Four idle shafts guide a boat's slow conveyor chains, each with one of these wheels for either chain. They transmit no drive.

- Chain: 12.7 mm pitch, rollers 8.5 mm in diameter, 7.8 mm clear between the inner plates, plates 11.8 mm high.
- The pins must run on a circle of 89.2 mm diameter, as on the conveyor's 22-tooth drive sprockets.
- Shaft: 14 mm, plain. The wheel must stay where it is set along the shaft and keep the chain from wandering sideways.
- Pull in each strand up to 56 N, so at most 112 N on the wheel. Belt speed 56 mm/s.
- Water, oil and grit, with no lubrication.
- With eight in each boat, 40 are needed a year.

No drive means no teeth. A smooth rim is cheaper, and the two wheels of a shaft needn't be set in phase. Acetal runs against steel rollers without grease and doesn't corrode, and forty a year are quickly turned from rod.

The chain's rollers ride on the rim. Its diameter is the pin circle less one roller: 89.2 - 8.5, eased to 80.6 mm. The rim is 7 mm wide and fits between the inner plates with 0.4 mm on each side. The plates reach at least 1.6 mm below the rim's edge, so they keep the chain on the wheel without flanges. Chamfers of 0.5 mm help it to enter.

On one side is a hub, 32 mm across and 14 mm long. Its 9 mm wall gives an M4 set screw enough thread in plastic to hold the wheel in place on the 14 mm shaft.

CAD program (FreeCAD, mm):

```python
"""Chain wheel. The chain's rollers run on its rim, between the inner plates."""

import math
import FreeCAD as App
import Part
from FreeCAD import Vector

LEAD_IN = 0.5
PITCH = 12.7
ROLLER_D = 8.5
TAIL_TEETH = 22
SHAFT_D = 14
TOOTH_W = 7
HUB_D = 32
HUB_LENGTH = 14
HUB_MID = TOOTH_W / 2 + HUB_LENGTH / 2
X = Vector(1, 0, 0)


def cross_bore(shape, d, start, way, length):
    return shape.cut(Part.makeCylinder(d / 2, length, start, way))


def turned(profile):
    """A solid of revolution about z through (diameter, z) corners."""
    points = [Vector(d / 2, 0, z) for d, z in profile]
    face = Part.Face(Part.makePolygon(points + points[:1]))
    return face.revolve(Vector(0, 0, 0), Vector(0, 0, 1), 360)


def pitch_radius(teeth):
    return PITCH / 2 / math.sin(math.pi / teeth)


WHEEL_D = round(2 * pitch_radius(TAIL_TEETH) - ROLLER_D, 1) - 0.1


def hub_profile(rim_d, z0, z1, bore_d, bevel=(LEAD_IN, LEAD_IN)):
    """A disc from z0 to z1 with a hub above it; bevel: the rim's chamfer, radial and axial."""
    top, (dr, dz) = z1 + HUB_LENGTH, bevel
    outside = [(rim_d - 2 * dr, z0), (rim_d, z0 + dz), (rim_d, z1 - dz), (rim_d - 2 * dr, z1), (HUB_D, z1), (HUB_D, top - LEAD_IN), (HUB_D - 2 * LEAD_IN, top)]
    return outside + [(bore_d + 2 * LEAD_IN, top), (bore_d, top - LEAD_IN), (bore_d, z0 + LEAD_IN), (bore_d + 2 * LEAD_IN, z0)]


WHEEL_PROFILE = hub_profile(WHEEL_D, -TOOTH_W / 2, TOOTH_W / 2, SHAFT_D)

part = turned(WHEEL_PROFILE)
part = cross_bore(part, 4, Vector(0, 0, HUB_MID), X, HUB_D)

result = part
Part.show(result)
```
